- Forward section of the tapering ballast tank behind a submersible's pressure hull.
- Stations run aft from where the hull's rear head starts to curve. Hull radius 533.4 mm, head's edge rounded to 181 mm.
- The tank tapers at 25° a side. At station 390 a spun cone continues it, 373 mm in outside radius.
- Two vent and air pipes, 12.7 mm outside and 8.5 mm bore, land square on it at station 130, 5.5° and 16° to starboard of the top.
- The tank floods from below. Someone must reach in to paint it and to change a zinc block on the bottom at station 440.
- Pressure difference: at most about 1 m of water. Weight here makes the boat float stern-down.
- Seawater. Yearly need: one.

Weight matters more than strength here. One metre of water is 10 kPa, which gives only about 2 MPa of hoop stress in 2.66 mm mild steel. At that gauge the band weighs about 19 kg; in 4.76 mm plate it would be 35 kg.

It is laser-cut in the flat and formed along straight lines into a cone, from the head's rounded edge to station 390. The spun cone takes over there.

One 200 mm hole at the bottom, at station 240, does three jobs: it floods the tank, drains it, and lets an arm in to the zinc block about 220 mm away. I run the band's only seam along the bottom through this hole, which leaves about 145 mm to weld out of 345. The two 8.5 mm pipe holes match the pipes' bore, so the pipes butt against the outside and are welded round.

CAD program (build123d, mm):

```python
"""Stern band. x runs aft along the hull's axis, y to starboard, z up; station 0 is at x = 2990."""

import math
from build123d import *

T5 = 4.76
T10 = 9.53
HULL_R = 533.4
FORE_X, AFT_X = 915, 2990  # where the heads begin to curve
KNUCKLE_R = 181
BOW_ANGLE, CONE_LAP = 22, 0.1
GORE_GAP = 0.01
HAND_HOLE_X, HAND_HOLE_D = 3230, 200  # the after tank floods here, and is painted and surveyed through it
STERN_ANGLE = 25
BAND_END = 3380  # a rolled band with the hand hole, then a spun cone; their seam is ground flush
STERN_T = 2.66  # light, so that the boat floats level
PIPE_BORE = 8.5
BOW_PIPE_XS, STERN_PIPE_XS = (1560, 775), (2385, 3120)  # at the nipple, and on the cone
BOW_PIPE_CLOCK = 11
STERN_PIPE_CLOCKS = (5.5, 16)
LOW = (Align.CENTER, Align.CENTER, Align.MIN)


def sin(a):
    return math.sin(math.radians(a))


def cos(a):
    return math.cos(math.radians(a))


def tan(a):
    return math.tan(math.radians(a))


def lap(angle, t):
    """Where a cone's outside ends on a head's knuckle: distance from the parallel body, and radius."""
    r = KNUCKLE_R + CONE_LAP + t
    return r * sin(angle), HULL_R - KNUCKLE_R + r * cos(angle)


BOW_END = FORE_X - lap(BOW_ANGLE, T5)[0]
BOW_APEX = BOW_END - lap(BOW_ANGLE, T5)[1] / tan(BOW_ANGLE)
STERN_START = AFT_X + lap(STERN_ANGLE, STERN_T)[0]
STERN_APEX = STERN_START + lap(STERN_ANGLE, STERN_T)[1] / tan(STERN_ANGLE)


def bow_r(x, off=0):
    return (x - BOW_APEX) * tan(BOW_ANGLE) + off / cos(BOW_ANGLE)


def stern_r(x, off=0):
    return (STERN_APEX - x) * tan(STERN_ANGLE) + off / cos(STERN_ANGLE)


def on_bow(x, clock):
    return Rot(-clock, 0, 0) * Pos(x, 0, bow_r(x)) * Rot(0, -BOW_ANGLE, 0)


def on_stern(x, clock):
    return Rot(-clock, 0, 0) * Pos(x, 0, stern_r(x)) * Rot(0, STERN_ANGLE, 0)


PIPE_FEET = [on_bow(BOW_PIPE_XS[1], BOW_PIPE_CLOCK)] + [on_stern(STERN_PIPE_XS[1], clock) for clock in STERN_PIPE_CLOCKS]


def drum(d, z0, z1, mode=Mode.ADD):
    with Locations((0, 0, z0)):
        Cylinder(d / 2, z1 - z0, align=LOW, mode=mode)


def bore(d, z0, z1):
    drum(d, z0, z1, Mode.SUBTRACT)


def pierce(places, d, z0, z1):
    with Locations(*places):
        bore(d, z0, z1)


def cutter(place, d, depth=100):
    return place * Cylinder(d / 2, 2 * depth, mode=Mode.PRIVATE)


def plated(skin, t, axis):
    """A plate on that face, t outward from the axis; its edges stand square to it, as cut in the flat."""
    skin = max(skin.faces(), key=lambda f: f.area)
    at = skin.vertices()[0].center()
    out = at - axis.position - axis.direction * (at - axis.position).dot(axis.direction)
    return Solid.thicken(skin, t if skin.normal_at(at).dot(out) > 0 else -t)


HAND_HOLE = on_stern(HAND_HOLE_X, 180)


def band_skin():
    ends = [Vector(x, 0, -stern_r(x)).rotate(Axis.X, GORE_GAP) for x in (STERN_START, BAND_END)]
    return Face.revolve(Edge.make_line(*ends), 360 - 2 * GORE_GAP, Axis.X) - cutter(HAND_HOLE, HAND_HOLE_D)


skin = band_skin()
with BuildPart() as band:
    add(plated(skin, -STERN_T, Axis.X))
    pierce(PIPE_FEET[1:], PIPE_BORE, -T10, T10)

result = band.part
```
